Middle shaft of a two-stage spur gear train that drives one track of a small robot. Distances run along the shaft from the inner bearing's inner face.

- Bearings: two 684ZZ (4 x 9 x 4 mm), at 0 to 4 and 18 to 22. Their outer rings are pressed in; the shaft must slide into both.
- First-stage wheel: 5.5 mm bore, 3.5 mm wide, at 5 to 8.5, fixed to the shaft.
- Output gear: module 0.6, 75 teeth, profile shift -0.3, at 10.7 to 15.2, centre distance 27 mm.
- Torque 0.2 N m at peak, in both directions; about 1800 rpm.
- Greased, inside a sealed hull, with shocks from landings.
- 1000 a year.

A centre distance of 27 mm with 75 teeth of module 0.6 leaves 15 teeth for this shaft. So few would be undercut, so they get a shift of +0.3, which matches the mate's -0.3 and keeps the distance.

The tooth roots lie at only 7.9 mm. A separate pinion on a 5.5 mm seat would have about 1.2 mm of metal under its teeth, so I cut the teeth on the shaft itself. They are 8.5 mm long and overlap the output gear on both sides. Their inner end is also the shoulder against which the first-stage wheel is pressed, on a seat 0.02 mm over its bore.

The journals are 3.99 mm, to slide into the bearings, and the shoulders leave 0.3 mm of end float. The shaft is turned from both ends, hobbed and case hardened, then ground on the journals and the wheel's seat.

The part in build123d (millimetres):

```python
"""Layshaft. The second pinion, cut on its shaft. It lies along z, with the inner bearing's inner face at z = 28."""

import math
from build123d import *

LEAD_IN = 0.3
SECOND_STAGE = (0.6, 15, 75)
SHIFT, BACKLASH = 0.3, 0.08  # both in modules


def polar(centre, radius, angle):
    return centre[0] + radius * math.cos(math.radians(angle)), centre[1] + radius * math.sin(math.radians(angle))


CHEEK_OUT = 32
PLATE_X = 46
FIRST_X = 33
FIRST_W = 3.5
SLIP, END_FLOAT = 0.01, 0.3  # the layshafts slide into their bearings, whose outer rings are pressed in
LAY_SEAT, LAY_BEARING = 5.5, (4, 9, 4)
LAY_JOURNAL = LAY_BEARING[0] - SLIP


def outline(points):
    """A flat face through corners (x, y) or (x, y, radius)."""
    with BuildSketch(mode=Mode.PRIVATE) as sketch:
        corners = [p[:2] for p in points]
        area = sum(a[0] * b[1] - a[1] * b[0] for a, b in zip(corners, corners[1:] + corners[:1]))
        Polygon(*(corners if area > 0 else corners[::-1]), align=None)
        for x, y, radius in (p for p in points if len(p) > 2):
            fillet(sketch.vertices().sort_by_distance((x, y, 0))[0], radius)
    return sketch.sketch


def turned(profile):
    """A round solid about z from its half section (radius, z)."""
    with BuildPart(mode=Mode.PRIVATE) as part:
        with BuildSketch(Plane.XZ):
            add(outline(profile))
        revolve(axis=Axis.Z)
    return part.part


def steps(*runs, lead=LEAD_IN):
    """One side of a stepped shaft from runs (diameter, from, to), chamfered at both ends."""
    side = [(d / 2, z) for d, a, b in runs for z in (a, b)]
    (r0, z0), (r1, z1) = side[0], side[-1]
    return [(r0 - lead, z0), (r0, z0 + lead), *side[1:-1], (r1, z1 - lead), (r1 - lead, z1)]


def shaft(side):
    return [(0, side[0][1]), *side, (0, side[-1][1])]


def tip_d(module, teeth, shift=0):
    return module * (teeth + 2 + 2 * shift)


def gear(module, teeth, shift=0):
    """Section of an involute gear, 20 degrees, with a tooth on +x."""
    pressure, pitch = math.radians(20), module * teeth / 2
    base, tip = pitch * math.cos(pressure), tip_d(module, teeth, shift) / 2
    root = tip - 2.25 * module
    involute = lambda a: math.tan(a) - a
    thick = module * (math.pi / 2 + 2 * shift * math.tan(pressure) - BACKLASH)
    half = lambda r: math.degrees(thick / 2 / pitch + involute(pressure) - involute(math.acos(min(base / r, 1))))
    flank = [root, (root + tip) / 2, tip]
    edges = []
    for k in range(teeth):
        at = lambda r, angle: (*polar((0, 0), r, k * 360 / teeth + angle), 0)
        edges += [Edge.make_three_point_arc(*[at(r, -half(r)) for r in flank]),
                  Edge.make_line(at(tip, -half(tip)), at(tip, half(tip))),
                  Edge.make_three_point_arc(*[at(r, half(r)) for r in flank[::-1]]),
                  Edge.make_line(at(root, half(root)), at(root, 360 / teeth - half(root)))]
    return Face(Wire(edges))


LAY_TEETH = (FIRST_X + FIRST_W, PLATE_X - 1)
LAY_SHOULDERS = (CHEEK_OUT + END_FLOAT / 2, PLATE_X - END_FLOAT / 2)
LAY_RUNS = [(LAY_JOURNAL, CHEEK_OUT - LAY_BEARING[2], LAY_SHOULDERS[0]), (LAY_SEAT + 0.02, LAY_SHOULDERS[0], LAY_TEETH[0]), (tip_d(*SECOND_STAGE[:2], SHIFT), *LAY_TEETH),
            (LAY_SEAT, LAY_TEETH[1], LAY_SHOULDERS[1]), (LAY_JOURNAL, LAY_SHOULDERS[1], PLATE_X + LAY_BEARING[2])]

with BuildPart() as lay:
    add(turned(shaft(steps(*LAY_RUNS[:2], (LAY_SEAT - 1, *LAY_TEETH), *LAY_RUNS[3:]))))
    with BuildSketch(Plane.XY.offset(LAY_TEETH[0])):
        add(gear(*SECOND_STAGE[:2], SHIFT))
    extrude(amount=LAY_TEETH[1] - LAY_TEETH[0])

result = lay.part
```
